This is the spring that touches the plug in the odd-numbered lines of an RJ45 jack. Four per jack make 8,000,000 a year.

Measure y rearward from the jack's face and z up from its lower edge. The board's underside is at z 13, 1.0 thick, with 0.8 holes at y 18.0. Below it a carrier has slots 1.0 x 0.5 and 1.6 deep for the root. At the front a comb slot 0.56 wide guides the tip, which rests on a sill whose rear edge is at y 2.55, z 11.25, sloping at 17 degrees.

The plug comes from the front below z 10.85 and lifts the arm by about 6 degrees. Contact force should be 1 N or more, for 750 matings at 1.5 A. Neighbouring lines are 1.02 away, and their arms run alongside to legs 2.2 further back.

High lift in little room asks for a hard spring metal: phosphor bronze strip 0.5 thick, blanked in a progressive die and bent once on a multi-slide. It is gold plated, thickly only where the plug wipes.

The arm slopes at 17 degrees and ends at y 2.1, so 0.45 of it lies on the sill. It narrows from 0.7 at the knee to 0.46 from y 13 forward, which leaves 0.05 a side in the comb. The knee has an inner radius of 1.5, three times the thickness.

The shape is the one it takes in place; the tool leaves the bend 5.2 degrees more open, and that preloads the tip. I expect just over 1 N with the lowest plug, still to be tested.

The root is 1.0 wide with barbs that bite 0.1 a side. A shoulder 1.5 wide stops the pressing at the carrier's underside. The tail goes 0.7 through the board.

The model, in FreeCAD:

```python
"""Short contact."""

import FreeCAD as App
import Part
from FreeCAD import Vector
from math import cos, radians, sin, tan

BOARD_T = 1
BOARD_Z = 13
TAIL_L = BOARD_T + 0.7
TOOTH_BITE = 0.1
SPRING_T, SPRING_W, SPRING_R, KNEE_R = 0.5, 0.46, 0.1, 1.5
LEG_Y = (18, 20.2)
KNEE_W = (0.7, 0.8)
SLOPE = 17
SPRING_TIP_Y = 2.1
TAPER_Y = 13
ROOT_W, ROOT_H, ROOT_BARB_L, SHOULDER_W, SHOULDER_L = 1, 1.6, 0.8, 1.5, 0.5
SILL_Y, SILL_Z = 2.55, 11.25  # the rear edge of the sill that the springs' tips press on


def mirrored(right):
    """The corners of a symmetric outline, from those of its right half."""
    return right + [(-x, y) for x, y in reversed(right)]


def knee(row):
    """The middle (y, z) of a spring's bend, such that the arm's underside lies on the carrier's sill."""
    y = LEG_Y[row] - SPRING_T / 2 - KNEE_R
    return y, SILL_Z - (y - SILL_Y) * tan(radians(SLOPE)) + (KNEE_R + SPRING_T) / cos(radians(SLOPE))


def spring_leg(row):
    """Corners (x, height over the knee) of one edge: solder tail, barbed root, the shoulder that stops its pressing, leg."""
    top = BOARD_Z - knee(row)[1]
    tail, root, shoulder, leg, seat = SPRING_W / 2, ROOT_W / 2, SHOULDER_W / 2, KNEE_W[row] / 2, top - ROOT_H
    return [(tail, top + TAIL_L), (tail, top), (root + TOOTH_BITE, top - ROOT_BARB_L), (root, top - ROOT_BARB_L), (root, seat),
            (shoulder, seat), (shoulder, seat - SHOULDER_L), (leg, seat - SHOULDER_L), (leg, 0)]


def spring_arm(row):
    """Corners (x, distance from the knee) of one edge: the arm narrows to the width that enters a plug's slot."""
    start = knee(row)[0] - (KNEE_R + SPRING_T) * sin(radians(SLOPE))
    return [(KNEE_W[row] / 2, 0), *[(SPRING_W / 2, (start - y) / cos(radians(SLOPE))) for y in (TAPER_Y, SPRING_TIP_Y)]]


def plate(points, thickness):
    """The outline through the points, extruded by the vector thickness."""
    return Part.Face(Part.makePolygon(points + points[:1])).extrude(thickness)


def edges_along(shape, direction):
    """The straight edges of a shape that run along a unit vector."""
    return [e for e in shape.Edges if abs(e.tangentAt(e.FirstParameter).dot(direction)) > 0.999]


row = 0

knee_y, knee_z = knee(row)
shoulder_z = BOARD_Z - ROOT_H - SHOULDER_L

# the leg, with its shoulders' outer corners and the corners under them rounded
leg = plate(
    [Vector(x, knee_y + KNEE_R, knee_z + h) for x, h in mirrored(spring_leg(row))],
    Vector(0, SPRING_T, 0),
)
corners = [
    e for e in edges_along(leg, Vector(0, 1, 0))
    if abs(e.CenterOfMass.x) > SHOULDER_W / 2 - 0.01 or abs(e.CenterOfMass.z - shoulder_z) < 0.01
]
leg = leg.makeFillet(SPRING_R, corners)

bend = Part.makePlane(
    KNEE_W[row], SPRING_T, Vector(-KNEE_W[row] / 2, knee_y + KNEE_R, knee_z)
).revolve(Vector(0, knee_y, knee_z), Vector(-1, 0, 0), 90 + SLOPE)

# the arm, with its tip's corners rounded
along = Vector(0, -cos(radians(SLOPE)), sin(radians(SLOPE)))
down = Vector(0, -sin(radians(SLOPE)), -cos(radians(SLOPE)))
arm_start = Vector(0, knee_y, knee_z) + down * KNEE_R
arm = plate(
    [arm_start + Vector(x, 0, 0) + along * d for x, d in mirrored(spring_arm(row))],
    down * SPRING_T,
)
tip = [e for e in edges_along(arm, down) if e.CenterOfMass.y < SPRING_TIP_Y + SPRING_T]
arm = arm.makeFillet(SPRING_R, tip)

result = leg.fuse(bend).fuse(arm).removeSplitter()
Part.show(result)
```
